The last gear of a micro servo turns the horn and the feedback sensor. Z is from its toothed rim's underside, in mm.
- Driving pinion: 8 teeth, module 0.35, 25°, tip 3.62, shift 0.2, centres 4.6, Z −0.25 to 2.85. Ratio 2.25. The pinion's own wheel, 6.95 across, turns below this gear, its top at Z −0.25.
- Below: a loose gear's thrust face at Z 0, radius 0.95.
- Sensor shaft from below: 1.2 round to Z 0.8, then flats 0.95 apart to Z 3.0; it floats 0.2 each way and must not be pushed.
- Bearing ring: bore 4.12, Z 4.05 to 4.95; it takes a pull on the horn.
- Housing: radius 3.58 inside, top at Z 5.45 with a 4.3 hole. A fixed rib, 1.6 wide, from radius 2.6 outward and above Z 3.3, must stop the gear at ±78°.
- Horn: 20-tooth, 3.6 spline, screw hole 1.2.

Stall 88 mN·m. 200,000 a year, lightly greased.

One acetal moulding combines wheel, stop, journal and spline, so no joint carries the torque. The ratio gives 18 teeth, 6.95 over the tips and 3.1 wide; 2.85 of that meshes.

Above the teeth is a collar 0.85 high. It ends 0.1 under the ring and passes a pull to it. About half of it widens to a sector of radius 3.45; the gap lets the rib sweep 78° each way, 0.2 outside the collar's 2.4 radius.

The neck is 4.0, for 0.12 of play. The spline stands above the housing, 2.4 long. Its root of 3.25 around the 1.2 screw hole is the weakest section in torsion: 16 × 88 / (π × 3.25³) is about 13 MPa.

The bore is 0.04 under the shaft, round for 1.0 and then flat-sided to Z 3.2. That leaves 0.2 at both shoulder and tip, so neither meets the gear. A 0.35 pocket underneath hides the gate.

The part in FreeCAD (millimetres):

```python
"""Output gear, built up from its rim's underside at Z 0. The constants ending in _Z and _TOP are heights over the servo's bottom face."""

import math

import FreeCAD as App
import Part
from FreeCAD import Vector

TRAY_Z = 11.45
# Gear 4 to the output gear
MODULE, ANGLE, CENTRES = 0.35, 25, 4.6
PINION, PINION_D, WHEEL, WHEEL_D, SHIFT = 8, 3.62, 18, 6.95, 0.2  # tip diameters; the shift is the pinion's
BACKLASH, TIP_CLEAR = 0.04, 0.04
BORE_LEAD = 0.08
WHEEL_GAP = 0.25
PEDESTAL = 0.4  # gear 2's underside stands this far over TRAY_Z
GEAR_2_WHEEL = 0.95
GEAR_3_WHEEL = 0.85
GEAR_4_WHEEL = 1.45
GEAR_2_Z = TRAY_Z + PEDESTAL
GEAR_3_Z = GEAR_2_Z + GEAR_2_WHEEL + WHEEL_GAP
GEAR_4_Z = GEAR_3_Z + GEAR_3_WHEEL + WHEEL_GAP
GATE_POCKET_D, GATE_POCKET_DEEP = 1.0, 0.35  # each pin gate tears off below its face
GATE_R = 2.2
OUTPUT_Z, OUTPUT_FACE = GEAR_4_Z + GEAR_4_WHEEL + WHEEL_GAP, 3.1
COLLAR_R, SECTOR_R, COLLAR_HIGH = 2.4, 3.45, 0.85
NECK_D, NECK_TOP = 4.0, 21.4
SPLINE_D, SPLINE_ROOT, SPLINE_TEETH, SPLINE_TOP, SPLINE_LEAD = 3.6, 3.25, 20, 23.8, 0.15
HORN_HOLE, HORN_HOLE_DEEP = 1.2, 3.6
STOP_ANGLE = 78
STOP_WIDE = 1.6
POT_SHAFT_D = 1.2
POT_FLATS = 0.95
FLATS_GRIP = 0.04
BORE_ROUND, BORE_DEEP = 1.0, 3.2
AXIS = Vector(0, 0, 1)


def flats(z, less=0.0):
    """The section of the potentiometer's shaft where it keys into the output gear."""
    r, y = (POT_SHAFT_D - less) / 2, (POT_FLATS - less) / 2
    x = math.sqrt(r**2 - y**2)
    a, b, c, d = Vector(x, -y, z), Vector(x, y, z), Vector(-x, y, z), Vector(-x, -y, z)
    return Part.Face(Part.Wire([
        Part.Arc(a, Vector(r, 0, z), b).toShape(),
        Part.LineSegment(b, c).toShape(),
        Part.Arc(c, Vector(-r, 0, z), d).toShape(),
        Part.LineSegment(d, a).toShape(),
    ]))


def polar(radius, degrees, z=0):
    return Vector(radius * math.cos(math.radians(degrees)), radius * math.sin(math.radians(degrees)), z)


def involute(angle):
    return math.tan(angle) - angle


def involute_teeth(count, shift, tip, root, first):
    """A spur gear's plan; one arc, tangent to both flanks, forms each root. A tooth stands at the angle first."""
    alpha, step = math.radians(ANGLE), 360 / count
    base = MODULE * count / 2 * math.cos(alpha)

    def roll(radius):
        return math.acos(min(base / radius, 1))

    def half_tooth(radius):
        return math.degrees((math.pi / 2 + 2 * shift * math.tan(alpha)) / count + involute(alpha) - involute(roll(radius)))

    def arc_bottom(radius):
        gap = math.radians(step / 2 - half_tooth(radius))
        slope = roll(radius) + gap
        return radius * (math.cos(gap) - math.sin(gap) * (1 - math.sin(slope)) / math.cos(slope))

    def spline(points):
        curve = Part.BSplineCurve()
        curve.interpolate(points)
        return curve.toShape()

    foot = min((root + MODULE * k / 100 for k in range(100)), key=lambda radius: abs(arc_bottom(radius) - root))
    radii = [foot + (tip - foot) * k / 6 for k in range(7)]
    edges = []
    for k in range(count):
        at = first + k * step
        rising = [polar(r, at - half_tooth(r)) for r in radii]
        falling = [polar(r, at + half_tooth(r)) for r in reversed(radii)]
        edges += [
            spline(rising),
            Part.Arc(rising[-1], polar(tip, at), falling[0]).toShape(),
            spline(falling),
            Part.Arc(falling[-1], polar(root, at + step / 2), polar(foot, at + step - half_tooth(foot))).toShape(),
        ]
    return Part.Face(Part.Wire(edges))


def wheel(toward):
    """The stage's wheel, with a gap toward its pinion; its shift is what the centres and the backlash leave."""
    alpha, teeth = math.radians(ANGLE), PINION + WHEEL
    working = math.acos(MODULE * teeth / 2 * math.cos(alpha) / CENTRES)
    shift = ((involute(working) - involute(alpha)) * teeth - BACKLASH / MODULE) / (2 * math.tan(alpha)) - SHIFT
    return involute_teeth(WHEEL, shift, WHEEL_D / 2, CENTRES - PINION_D / 2 - TIP_CLEAR, toward + 180 / WHEEL)


neck, top, step = NECK_TOP - OUTPUT_Z, SPLINE_TOP - OUTPUT_Z, 360 / SPLINE_TEETH
rim = wheel(0).extrude(Vector(0, 0, OUTPUT_FACE))

# Thrust collar with the stop sector; its gap is what the cover's rib sweeps
turn = App.Rotation(AXIS, -STOP_ANGLE)
inner, outer = [
    turn.multVec(Vector(STOP_WIDE / 2, math.sqrt(r**2 - (STOP_WIDE / 2) ** 2), OUTPUT_FACE)) for r in (COLLAR_R, SECTOR_R)
]
inner_left, outer_left = [Vector(-p.x, p.y, p.z) for p in (inner, outer)]
collar = Part.Face(Part.Wire([
    Part.Arc(outer, Vector(0, -SECTOR_R, OUTPUT_FACE), outer_left).toShape(),
    Part.LineSegment(outer_left, inner_left).toShape(),
    Part.Arc(inner_left, Vector(0, COLLAR_R, OUTPUT_FACE), inner).toShape(),
    Part.LineSegment(inner, outer).toShape(),
])).extrude(Vector(0, 0, COLLAR_HIGH))

shaft = Part.makeCylinder(NECK_D / 2, neck)
shaft = shaft.makeChamfer(SPLINE_LEAD, [e for e in shaft.Edges if abs(e.CenterOfMass.z - neck) < 0.001])

# Spline, bevelled at its end
tooth = ((SPLINE_ROOT, -0.4), (SPLINE_D, -0.1), (SPLINE_D, 0.1), (SPLINE_ROOT, 0.4))  # diameter, share of a pitch
points = [polar(d / 2, (k + share) * step, neck) for k in range(SPLINE_TEETH) for d, share in tooth]
spline = Part.Face(Part.makePolygon(points + points[:1])).extrude(Vector(0, 0, top - neck))
corners = [
    Vector(SPLINE_D / 2 - SPLINE_LEAD, 0, top),
    Vector(SPLINE_D / 2 + SPLINE_LEAD, 0, top - 2 * SPLINE_LEAD),
    Vector(SPLINE_D / 2 + SPLINE_LEAD, 0, top),
]
bevel = Part.Face(Part.makePolygon(corners + corners[:1]))
bevel.rotate(Vector(), AXIS, step / 2)  # the seam falls between two teeth
spline = spline.cut(bevel.revolve(Vector(), AXIS, 360))

gear = rim.multiFuse([collar, shaft, spline]).removeSplitter()

# Hole for the horn's screw, and the keyed bore for the potentiometer's shaft
gear = gear.cut(Part.makeCylinder(HORN_HOLE / 2, HORN_HOLE_DEEP, Vector(0, 0, top - HORN_HOLE_DEEP)))
bore_r = (POT_SHAFT_D - FLATS_GRIP) / 2
gear = gear.cut(Part.makeCylinder(bore_r, BORE_ROUND))
gear = gear.cut(flats(BORE_ROUND, FLATS_GRIP).extrude(Vector(0, 0, BORE_DEEP - BORE_ROUND)))
bore_rim = [
    e for e in gear.Edges
    if isinstance(e.Curve, Part.Circle) and abs(e.Curve.Radius - bore_r) < 0.001 and abs(e.CenterOfMass.z) < 0.001
]
gear = gear.makeChamfer(BORE_LEAD, bore_rim)
gear = gear.cut(Part.makeCylinder(GATE_POCKET_D / 2, GATE_POCKET_DEEP, Vector(0, -GATE_R, 0)))

result = gear
Part.show(result)
```
